Black spectacles give a desk robot its face, hold two clear eye domes, and let a camera look out between them. Measure from the camera's axis, and forward from the plane of four screw bosses inside the face. The eyes' centres lie 32.0 mm to the robot's right and 32.6 mm to its left; the domes there are 40 and 30 mm across, with flanges 1.5 mm thick, and are pushed in from behind by cups that follow them and end 7.8 mm forward. The bosses, for 2.2 mm screws, stand 25.8 mm above and below the right eye and 21.1 mm above and below the left. The face is cut out for rims of 43.5 and 34.1 mm and a bridge slot 5.9 mm high. The camera's barrel, 6.9 mm across, ends 8.4 mm forward and sees 120°; its square body, 10.8 mm wide, ends 4.1 mm forward. Round the camera the face's skin lies from 7.4 to 9.2 mm forward, and is hollowed from behind to clear the barrel. Expect fingers, indoor light and 10,000 sets a year.

The frame goes in from behind, so the face hides its fixings and only rims and bridge show. I mould it in black ABS as one piece, 12.5 mm deep. The rims are 43 and 33.6 mm across, which leaves an even gap of about 0.25 mm in the face.

Each rim is a tube with a lip at the front, 1.35 mm thick. The dome rests against the lip and the cup holds it there, so no glue can smear the clear part. Between lip and cup there is 1.35 mm for a flange of 1.5 mm; the screws bend the cup's ears by the missing 0.15 mm, and that presses the dome. A lip of 1.2 mm would leave just the flange's thickness, and a dome moulded a little thin would rattle. Two ears per eye, 2 mm thick, lie on the face's bosses and share their screws with the cups.

The bridge is the hard spot. The barrel needs a 7.3 mm bore, but the bridge is only 5.3 mm high, so the bore would cut it in two. A ring of 10.8 mm behind the face carries it round the barrel instead. The bore opens into a 45° flare at the front, which keeps its edge out of the 120° view.

The rims' outsides widen rearward, except in one spot. Behind the bridge only the mould's rear half can shape them, and there a rim that widened by 0.1 mm like the rest would catch it. So that strip of each rim leans 0.6° the other way, which takes 0.2 mm off its back edge and leaves 1.2 mm of wall or more.

The part in FreeCAD (millimetres):

```python
"""Spectacles, drawn in their place in the head: x runs to the robot's left, y rearward and z up.
The camera's axis lies at x = 0, z = -0.7, and the plane of the face's four bosses at y = -28."""

import FreeCAD as App
import Part
from FreeCAD import Vector
import math

REAR = Vector(0, 1, 0)
FRONT = Vector(0, -1, 0)
PLATE = 2.0  # thickness of the ears
PIN_DRAFT = 0.6
SMALL_CLEAR = 2.5
EYES = ((-32.0, 43.0, 40.0), (32.6, 33.6, 30.0))
EYE_Z, RIM_Y, BRIDGE_H, BRIDGE_Y = -0.7, -38.5, 5.4, (-38.0, -35.4)
DOME_Y = RIM_Y + 1.35  # leaves 1.35 before the cup for a flange of 1.5, so that the cup presses the dome
EYE_BACK = -26.0
EAR_OUT = 4.3
WINDOW_D = 8.4
BARREL_D = 6.9
BARREL_PLAY = 0.2
YOKE_D, YOKE_Y = 10.8, (-34.6, -32.5)  # a ring behind the face carries the bridge round the barrel


def slope(degrees):
    return math.tan(math.radians(degrees))


def peg(at, way, d, length, draft=PIN_DRAFT):
    """A boss or core pin, d across at its start, that widens along way."""
    return Part.makeCone(d / 2, d / 2 + length * slope(draft), length, Vector(*at), way)


def brick(x0, x1, y0, y1, z0, z1):
    return Part.makeBox(x1 - x0, y1 - y0, z1 - z0, Vector(x0, y0, z0))


def spectacle_outline(y, grow=0.0):
    half, corner = BRIDGE_H / 2 + grow, 2 - grow
    edges, ends = [], []
    for x, rim, _ in EYES:
        eye = Vector(x, y, EYE_Z)
        radius = rim / 2 + grow
        run = math.copysign(math.sqrt((radius + corner) ** 2 - (half + corner) ** 2), -x)
        tips = []
        for s in (-1, 1):
            # The rounded corner between the eye's circle and the bridge
            centre = eye + Vector(run, 0, s * (half + corner))
            to_eye = (eye - centre).normalize()
            to_bridge = Vector(0, 0, -s)
            middle = centre + (to_eye + to_bridge).normalize() * corner
            tips.append(centre + to_eye * corner)
            ends.append(centre + to_bridge * corner)
            edges.append(Part.Arc(tips[-1], middle, ends[-1]).toShape())
        far = eye + Vector(math.copysign(radius, x), 0, 0)
        edges.append(Part.Arc(tips[0], far, tips[1]).toShape())
    edges += [Part.makeLine(ends[0], ends[2]), Part.makeLine(ends[1], ends[3])]
    return Part.Face(Part.Wire(Part.sortEdges(edges)[0]))


def ear_spots(eye):
    return [(eye[0], EYE_Z + s * (eye[1] / 2 + EAR_OUT)) for s in (-1, 1)]


def ears(eye, y, thickness, inner_r):
    """The two lugs of an eye, from y rearward."""
    low, high = [Vector(x, y, z) for x, z in ear_spots(eye)]
    side, tip = Vector(7 / 2, 0, 0), Vector(0, 0, 7 / 2)
    slot = Part.Wire([
        Part.makeLine(low + side, high + side),
        Part.Arc(high + side, high + tip, high - side).toShape(),
        Part.makeLine(high - side, low - side),
        Part.Arc(low - side, low - tip, low + side).toShape(),
    ])
    lugs = Part.Face(slot).extrude(REAR * thickness)
    holes = [Part.makeCylinder(SMALL_CLEAR / 2, thickness, spot, REAR) for spot in (low, high)]
    return lugs.cut([Part.makeCylinder(inner_r, thickness, Vector(eye[0], y, EYE_Z), REAR)] + holes)


depth = EYE_BACK - RIM_Y
rims = [peg((x, RIM_Y, EYE_Z), REAR, rim, depth) for x, rim, _ in EYES]
frame = rims[0].fuse(rims[1])
frame = frame.makeFillet(0.7, [e for e in frame.Edges if abs(e.CenterOfMass.y - RIM_Y) < 0.01])
bridge = spectacle_outline(BRIDGE_Y[1], -0.05).extrude(FRONT * (BRIDGE_Y[1] - BRIDGE_Y[0]))
frame = frame.fuse(bridge).removeSplitter()
for eye in EYES:
    x, rim, dome = eye
    frame = frame.fuse(ears(eye, EYE_BACK - PLATE, PLATE, dome / 2)).removeSplitter()
    frame = frame.cut(peg((x, DOME_Y, EYE_Z), REAR, dome + 0.15, depth))
    frame = frame.cut(peg((x, DOME_Y, EYE_Z), FRONT, dome - 2.2, 2, 12))
    # Behind the bridge only the mould's rear half shapes the rim, so there its outside narrows rearward
    strip = peg((x - math.copysign(rim / 2, x), BRIDGE_Y[1], EYE_Z), REAR, 9, depth, 3)
    frame = frame.cut(strip.cut(peg((x, BRIDGE_Y[1], EYE_Z), REAR, rim, depth, -PIN_DRAFT))).removeSplitter()

# The camera's window: a bore for its barrel through yoke and bridge, with a flared mouth
window = BARREL_D + 2 * BARREL_PLAY
yoke = peg((0, BRIDGE_Y[1] - 0.1, EYE_Z), REAR, YOKE_D, YOKE_Y[1] - BRIDGE_Y[1] + 0.1, -PIN_DRAFT)
ring = yoke.common(brick(-YOKE_D, YOKE_D, *YOKE_Y, -YOKE_D, YOKE_D))
neck = yoke.common(brick(-YOKE_D, YOKE_D, BRIDGE_Y[0], YOKE_Y[0], EYE_Z - BRIDGE_H / 2 + 0.05, EYE_Z + BRIDGE_H / 2 - 0.05))
frame = frame.fuse([ring, neck]).removeSplitter()
frame = frame.cut(peg((0, BRIDGE_Y[0], EYE_Z), REAR, window, depth))
frame = frame.cut(peg((0, BRIDGE_Y[0] + (WINDOW_D - window) / 2 + 0.1, EYE_Z), FRONT, window - 0.2, 1, 45))

result = frame.removeSplitter()
Part.show(result)
```
